- Watertight case of a tilting sewer camera.
- Datum: the tilt axis, along x; y points to the lens.
- Two pivots of 12 mm enter on the tilt axis. Each has a flange inside the shell, 16 mm across and 1.5 thick, with a flat 6.6 mm behind the axis that must not turn.
- Fork: arms at x ±21.5, root at y -46. The shell tilts 135 degrees each way.
- Camera block 24 × 28 × 46 mm, its long edges rounded to 3 mm radius, its front at y 17, held by two M2.5 screws from behind at x ±7, each with a bonded seal 6.4 mm across under its head. LED board and heat spreader lie in front of it, 3.6 mm thick together, and must lose heat to the shell.
- A window pack, 7 mm thick, closes the front with M2.5 screws at x ±15, z ±19.3.
- 1 bar of water. 150 a year.

Aluminium takes the LEDs' heat to the water, and anodising protects it. The shell is milled from solid. Its one large opening is at the front, and a single 1.5 mm O-ring seals it.

It is 42 mm wide, which leaves 0.5 mm to each arm, and 50 high. With the window pack on, its farthest corner turns at 38 mm, well clear of the fork's root.

The pocket has two steps. The rear one, 26 × 32 mm, holds the camera against a 4 mm floor. The front one, 30 × 38 mm, takes spreader, board and pivot flanges. Its floor lies 6.62 mm behind the tilt axis, so the flanges' flats rest on it and can't turn. That saves two keys.

The front pocket's corners of 12 mm radius suit a stout cutter and leave room for the screws outside the O-ring groove. The walls are 6 mm thick at the pivots, enough for a round O-ring seat.

The part in build123d (millimetres):

```python
"""Camera shell."""

import math
from build123d import *

LAMP_THREAD = 20
ENTRY_THREAD = 12
SHELL_X = 21
SHELL_Z = 25
SHELL_REAR = -33
SHELL_FRONT = 22
SHELL_R = 12
SHELL_WALL = 6
BEZEL_SCREWS, ZOOM_SCREWS = [(x, z) for x in (-15, 15) for z in (-19.3, 19.3)], [(-7, 0), (7, 0)]
TRUNNION_KEY = 6.6
FINE = {ENTRY_THREAD: 1.5, LAMP_THREAD: 1}
PITCH = {2: 0.4, 2.5: 0.45, 3: 0.5, 4: 0.7, 5: 0.8, 6: 1, 8: 1.25, **FINE}  # ISO 261 threads
CLEAR = {2: 2.4, 2.5: 2.9, 3: 3.4, 4: 4.5, 5: 5.5, 6: 6.6}  # ISO 273 clearance holes
GROOVE = {2: (2.6, 1.55), 1.5: (2.1, 1.15)}  # width and depth for O-ring cord
SIDES = (1, -1)
X, Y, Z = Vector(1, 0, 0), Vector(0, 1, 0), Vector(0, 0, 1)
DOWN = (Align.CENTER, Align.CENTER, Align.MAX)
CUT, KEEP = Mode.SUBTRACT, Mode.INTERSECT


def cos(degrees):
    return math.cos(math.radians(degrees))


def sin(degrees):
    return math.sin(math.radians(degrees))


def outline(*corners):
    """A polygon; a third number rounds that corner."""
    with BuildSketch(mode=Mode.PRIVATE) as sketch:
        points = [c[:2] for c in corners]
        turn = sum(a[0] * b[1] - a[1] * b[0] for a, b in zip(points, points[1:] + points[:1]))
        Polygon(*(points if turn > 0 else points[::-1]), align=None)
        for corner in corners:
            if len(corner) > 2:
                fillet(sketch.vertices().sort_by_distance((*corner[:2], 0))[0], corner[2])
    return sketch.sketch


def oblong(u0, u1, v0, v1, r=0):
    return outline(*[(u, v, r) if r else (u, v) for u, v in ((u0, v0), (u1, v0), (u1, v1), (u0, v1))])


def hull(circles, grow=0):
    """The taut outline round circles (u, v, r), given anticlockwise."""
    rims = []
    for (u0, v0, r0), (u1, v1, r1) in zip(circles, circles[1:] + circles[:1]):
        rims.append(math.degrees(math.atan2(v1 - v0, u1 - u0) - math.acos((r0 - r1) / math.hypot(u1 - u0, v1 - v0))))
    on = lambda c, a: (c[0] + (c[2] + grow) * cos(a), c[1] + (c[2] + grow) * sin(a))
    with BuildSketch(mode=Mode.PRIVATE) as sketch:
        with BuildLine():
            for k, circle in enumerate(circles):
                ThreePointArc(on(circle, rims[k - 1]), on(circle, rims[k - 1] + (rims[k] - rims[k - 1]) % 360 / 2), on(circle, rims[k]))
                Line(on(circle, rims[k]), on(circles[(k + 1) % len(circles)], rims[k]))
        make_face()
    return sketch.sketch


def corners_of(u0, u1, v0, v1, r):
    return [(u0 + r, v0 + r, r), (u1 - r, v0 + r, r), (u1 - r, v1 - r, r), (u0 + r, v1 - r, r)]


def prism(sketch, axis, start, end, mode=Mode.ADD):
    """Extrudes a sketch along an axis. Its coordinates are (y, z), (x, z) or (x, y)."""
    plane = {"x": Plane.YZ.offset(start), "y": Plane.XZ.offset(-start), "z": Plane.XY.offset(start)}[axis]
    extrude(sketch.moved(plane.location), abs(end - start), dir={"x": X, "y": Y, "z": Z}[axis] * math.copysign(1, end - start), mode=mode)


def bores(spots, out, *steps, lead=0):
    """Stepped holes (diameter, depth) into a face that looks along out, with a lead-in."""
    with Locations(*[Plane(spot, z_dir=out) for spot in spots]):
        for d, depth in steps:
            Cylinder(d / 2, depth, align=DOWN, mode=CUT)
        if lead:
            Cone(steps[0][0] / 2, steps[0][0] / 2 + lead, lead, align=DOWN, mode=CUT)


def tapped(spots, out, size, grip):
    """Blind threads for screws that enter by grip, with room for the tap's lead."""
    spare = math.ceil(15 * PITCH[size]) / 10
    bores(spots, out, (size, grip + spare), (round(size - PITCH[size], 1), grip + 2 * spare + 0.1))


def seal_groove(path, cord, axis, face, inward):
    width, depth = GROOVE[cord]
    with BuildSketch(mode=Mode.PRIVATE) as groove:
        add(hull(path, width / 2))
        add(hull(path, -width / 2), mode=CUT)
    prism(groove.sketch, axis, face, face + inward * depth, CUT)


SHELL_ROOM = corners_of(SHELL_WALL - SHELL_X, SHELL_X - SHELL_WALL, SHELL_WALL - SHELL_Z, SHELL_Z - SHELL_WALL, SHELL_R)
SHELL_SEAL = [(x, z, r + 1.9) for x, z, r in SHELL_ROOM]

with BuildPart() as shell:
    prism(oblong(-SHELL_X, SHELL_X, -SHELL_Z, SHELL_Z, SHELL_R), "y", SHELL_REAR, SHELL_FRONT)
    prism(outline((SHELL_REAR, -SHELL_Z, SHELL_R), (SHELL_FRONT, -SHELL_Z), (SHELL_FRONT, SHELL_Z), (SHELL_REAR, SHELL_Z, SHELL_R)), "x", -SHELL_X, SHELL_X, KEEP)
    prism(oblong(-13, 13, -16, 16, 6.5), "y", SHELL_FRONT, SHELL_REAR + 4, CUT)
    prism(hull(SHELL_ROOM), "y", SHELL_FRONT, -TRUNNION_KEY - 0.02, CUT)  # its floor is the step that keys the trunnions
    seal_groove(SHELL_SEAL, 1.5, "y", SHELL_FRONT, -1)
    tapped([(x, SHELL_FRONT, z) for x, z in BEZEL_SCREWS], Y, 2.5, 5)
    bores([(x, SHELL_REAR, z) for x, z in ZOOM_SCREWS], -Y, (CLEAR[2.5], 4))
    for s in SIDES:
        bores([(s * (SHELL_X - SHELL_WALL), 0, 0)], -s * X, (12, SHELL_WALL), lead=0.5)

result = shell.part
```
